Cooling water crosses an aluminium port plate in two parallel tubes, and a branch from each feeds a loop that cools the block beneath. This brief is for one tube. Positions run along it from the floor of the first fitting's socket.

- Each end sits in a stainless steel solder socket, 9.6 mm in bore and 8.8 mm deep. The socket floors are 115.5 mm apart.
- Between the sockets lies the plate, 98 mm long, with a 9.8 mm bore that widens into an open pocket over the last 16.5 mm at each end. The tube must draw heat from it.
- A copper tee, 15 mm across, is slid over the tube and centred at 17.3 mm. Its branch passage is 7.5 mm wide.
- Half of the tubes get a flow restrictor in one end, turned to suit the tube's bore.
- Water: 5.7 L/min below 30 C, at most 6.9 bar, through a bore of at least 7 mm. It must not touch aluminium.
- Quantity: 1600 a year, four in each product.

Water must cross an aluminium plate without wetting it, and still take up its heat. Copper conducts well, and it can be brazed to the tee and soldered into the fittings.

I saw the part from 9.53 x 0.9 mm tube, 115.5 mm long, so that it fills both sockets to their floors. In the plate's bore it has (9.8 - 9.53) / 2 = 0.14 mm all round, thin enough to fill with heat-conducting epoxy.

The bore is 7.73 mm. At 6.9 bar the wall carries 0.69 x 7.73 / (2 x 0.9) = 3 MPa. Even three times that at the edge of a hole is little for soft copper.

One 7.5 mm hole is drilled through one wall at 17.3 mm, to meet the tee's branch. Its 44 mm² nearly equals the bore's 47 mm², so it hardly throttles the branch. Along the tube, the tee still covers (15 - 7.5) / 2 = 3.75 mm on each side of the hole for the braze.

CAD program (FreeCAD, mm):

```python
"""Cooling tube. Its side hole opens into the tee that is brazed round it"""

import FreeCAD as App
import Part
from FreeCAD import Vector

PLATE_L = 98
PORT_Y, PLATE_OFF = 37.5, 10
TUBE_D = 9.53
TUBE_WALL = 0.9
TEE_HOLE = 7.5
EDGE_T = 4.76
SOLDER_DEPTH = 4
BACK, HEAD_Y = 68, PLATE_OFF + PLATE_L / 2 - PORT_Y
TEE_INSET = PLATE_L - HEAD_Y - BACK


def ring(outer, inner, length):
    return Part.makeCylinder(outer / 2, length).cut(Part.makeCylinder(inner / 2, length))


TO_REAR = Vector(0, -1, 0)
COOLING_L = PLATE_L + 2 * (EDGE_T + SOLDER_DEPTH)
TEE_AT = EDGE_T + SOLDER_DEPTH + TEE_INSET

tube = ring(TUBE_D, TUBE_D - 2 * TUBE_WALL, COOLING_L)
tee_hole = Part.makeCylinder(TEE_HOLE / 2, TUBE_D, Vector(0, 0, TEE_AT), TO_REAR)

result = tube.cut(tee_hole)
Part.show(result)
```
